This part closes the rear of an incubator's chamber, which is kept humid for weeks, wiped with 70% ethanol and sterilised at 180 °C. Positions are x/z from the chamber's axis, seen from the front.

- It joins a shell of 0.91 mm sheet, 470 x 600 mm inside with 20 mm corners, edge to edge. The rear wall's inner face lies 16 mm behind that joint.
- A 44.45 mm probe tube passes at 140/120, 6.35 mm tubes at 170/220 and -170/30. All three are welded in gas-tight.
- Sealing grommets: for 10 mm holes at -75/160 and -110/160, for a 30 mm hole at -150/243.
- Two brackets, 60 mm wide, at x ±180 lead the rear supports' load into the wall. The supports stand 11 mm in front of its inner face, and the brackets are welded to the shell's floor as well. Allow 300 N on each for shelves, water and the chamber's own weight.
- No corner may be too tight for a cloth.
- 1,000 a year; no single tool above €40,000.

A flat sheet welded into the shell would put the seam right in the corner, where it is hardest to clean. I draw a shallow pan instead, from 0.91 mm 304 stainless, the same thickness as the shell it butts against.

The rear wall runs into the sides through a 12 mm cove. With 16 mm of depth, 4 mm of straight wall remains before the joint, so the weld lies on a plain face. The pan is drawn 24 mm deep and trimmed 8 mm below its rim, which removes the 6 mm radius left by the die and leaves a square edge. One draw this shallow needs only a modest tool.

The tube holes are 0.15 mm larger than their tubes, close enough to weld without much filler. The grommet holes are 10 and 30 mm.

The brackets' direct load on the sheet is light: 300 N over 60 x 0.91 mm is 5.5 MPa. Bending counts for far more: the load acts 11.5 mm in front of the middle of the sheet, which makes about 3.4 N·m a bracket. A 60 mm strip of the wall that took all of it would see over 400 MPa, and 304 yields at about 210 MPa. The shell's floor takes a share that I have not worked out, so the sheet's bending beside the brackets is to be tested, at 300 N on each, before the tool is ordered. Electropolishing follows welding.

The model, in build123d:

```python
"""Liner back, seen from the chamber: the brief's z is y here. This program's z points to the chamber's mouth, from the inner face of the untrimmed rim."""

from build123d import *

THIN = 0.91
CW = 470
CH = 600
CORNER = 20
COVE, BACK_D, BACK_DRAW = 12, 16, 24  # the back is a drawn pan, trimmed to BACK_D
BASIN_RIM = 18
TUBE_D = 6.35
PORT = (140, 120)
PORT_D = 44.45
VENT = (170, 220)
GAS = (-170, 30)
PROBES = [(-75, 160), (-110, 160)]
CO2_PROBE = (-150, 243)


def down(x, y, z):
    return Location((x, y, z), (180, 0, 0))


def holes(places, d, depth=4):
    with Locations(*places):
        Cylinder(d / 2, 2 * depth, mode=Mode.SUBTRACT)


def slab(w, l, r, t):
    with BuildPart() as p:
        with BuildSketch():
            RectangleRounded(w, l, r)
        extrude(amount=t)
    return p.part


def tub(grow, flange, w, l, r, depth):
    """What lies above a drawn pan's inner face, or above a face that is grown from it."""
    with BuildPart() as p:
        add(Pos(0, 0, -grow) * slab(w + 2 * flange, l + 2 * flange, r + flange, 20 + grow))
        add(down(0, 0, -grow) * slab(w + 2 * grow, l + 2 * grow, r + grow, depth))
        fillet(p.faces().filter_by(Axis.Z).sort_by(Axis.Z)[1].inner_wires()[0].edges(), 6 - grow)
        fillet(p.edges().group_by(Axis.Z)[0], COVE + grow)
    return p.part


BACK_PAN = (CW, CH, CORNER, BACK_DRAW)
BACK_HOLES = [(*PORT, PORT_D + 0.15), (*VENT, TUBE_D + 0.15), (*GAS, TUBE_D + 0.15), *[(*at, 10) for at in PROBES], (*CO2_PROBE, 30)]

with BuildPart() as p:
    add(tub(THIN, BASIN_RIM, *BACK_PAN))
    add(tub(0, BASIN_RIM, *BACK_PAN), mode=Mode.SUBTRACT)
    split(bisect_by=Plane.XY.offset(BACK_D - BACK_DRAW), keep=Keep.BOTTOM)
    for x, z, d in BACK_HOLES:
        holes([(x, z, -BACK_DRAW)], d)

result = p.part
```
